To swing the drum of a ball launcher, a gearmotor mounted in it drives this gear along a fixed toothed sector of ABS, to and fro without grease. The sector is part of an 82-tooth wheel of module 1.25 and 20° pressure angle, shifted inward by 0.2 module, and its axis is 60 mm from the motor's. Taking the sector's top as datum, an 8 mm steel hexagon on the motor's shaft ends 4 mm below and reaches 4 mm above, and the shaft's end, level with the hexagon's, is tapped M2. The motor peaks at 0.45 N m; at the ends of travel, screw bosses come within 11 mm of the gear's axis. The sector is raised into mesh at assembly, 20,000 times a year.

The centre distance settles the teeth: 2 × 60/1.25 − 82 = 14. So few would be undercut at 20°, which a shift of +0.2 avoids; it also matches the sector's −0.2. The tip radius is then 10.25 mm, clear of the bosses.

Acetal runs dry on ABS and moulds with finished teeth. At 0.45 N m the tooth force is 0.45/0.00875 = 51 N. Over 5 mm of useful face that bends a tooth with about 51/(5 × 1.25 × 0.3) = 27 MPa, which acetal bears.

The gear is 8 mm high. A 6 mm deep hexagon socket takes the drive, and the 2 mm floor left under it has a hole for the M2 screw. The teeth are chamfered at the lower end, so they find the sector's gaps when the base comes up.

CAD program (CadQuery, mm):

```python
"""Sweep pinion. Its lower end is at z = 0, 6 below the sector's top; PINION_Z and CHASSIS_Z are heights over the table, and the motor's face lies PEDESTAL_H over CHASSIS_Z. The sweep asks 2 N of its teeth, and the motor can give 50. A hand that twists the drum turns the spur gearbox backward at about 2 N m, which is 0.35 N m at its shaft"""

from math import acos, cos, degrees, pi, radians, sin, tan
import cadquery as cq

MODULE, PRESSURE_ANGLE, SHIFT, BACKLASH = 1.25, 20, 0.2, 0.25  # the pinion is shifted out, and the sector as much in
PINION_TEETH = 14
PINION_Z = 156
PINION_H = 8
CHASSIS_Z = 163
PEDESTAL_H = 7
OUTPUT_L = 12
DRIVE_AF = 8


def polar(radius, angle):
    return radius * cos(radians(angle)), radius * sin(radians(angle))


def turn(points):
    """Revolves an outline of (radius, height) about the z axis."""
    return cq.Workplane("XZ").polyline(points).close().revolve(360, (0, 0), (0, 1))


def drive_socket(z, depth, flats=DRIVE_AF):
    """The seat for a steel hexagon, with a lead-in."""
    corners = (flats + 0.1) / cos(pi / 6)
    seat = cq.Workplane("XY", origin=(0, 0, z - depth)).polygon(6, corners).extrude(depth)
    r, lead = flats * 1.25 / 2, 1.2
    return seat.union(turn([(0, z), (r, z), (r - lead, z - lead), (0, z - lead)]))


def gear_radii(teeth, shift):
    """Root and tip."""
    return MODULE * (teeth / 2 + shift - 1.25), MODULE * (teeth / 2 + shift + 1)


def tooth(teeth, shift, height):
    """One involute tooth on the x axis, which runs on into its rim."""
    alpha, (root, tip) = radians(PRESSURE_ANGLE), gear_radii(teeth, shift)
    base = MODULE * teeth / 2 * cos(alpha)
    half = (pi / 2 + 2 * shift * tan(alpha) - BACKLASH / 2 / MODULE) / teeth + tan(alpha) - alpha
    start = max(base, root - 0.3)
    radii = [start + (tip - start) * (k / 4) ** 1.5 for k in range(5)]
    flank = [polar(r, degrees(half - tan(acos(base / r)) + acos(base / r))) for r in radii]
    other, foot = [(x, -y) for x, y in flank], (root - 0.8) / start
    return (
        cq.Workplane("XY")
        .moveTo(*flank[0])
        .spline(flank[1:], includeCurrent=True)
        .threePointArc((tip, 0), other[-1])
        .spline(other[-2::-1], includeCurrent=True)
        .lineTo(other[0][0] * foot, other[0][1] * foot)
        .lineTo(flank[0][0] * foot, flank[0][1] * foot)
        .close()
        .extrude(height)
    )


root, tip = gear_radii(PINION_TEETH, SHIFT)
pinion = cq.Workplane("XY").circle(root).extrude(PINION_H)
one_tooth = tooth(PINION_TEETH, SHIFT, PINION_H)
for k in range(PINION_TEETH):
    pinion = pinion.union(one_tooth.rotate((0, 0, 0), (0, 0, 1), 360 / PINION_TEETH * k))

pinion = (
    pinion
    .cut(turn([(tip - 1.2, 0), (tip + 1, 1.5), (tip + 1, 0)]))
    .cut(drive_socket(PINION_H, PINION_Z + PINION_H - (CHASSIS_Z + PEDESTAL_H - OUTPUT_L)))
    .cut(cq.Workplane("XY").circle(2.2 / 2).extrude(PINION_H))
)

result = pinion
```
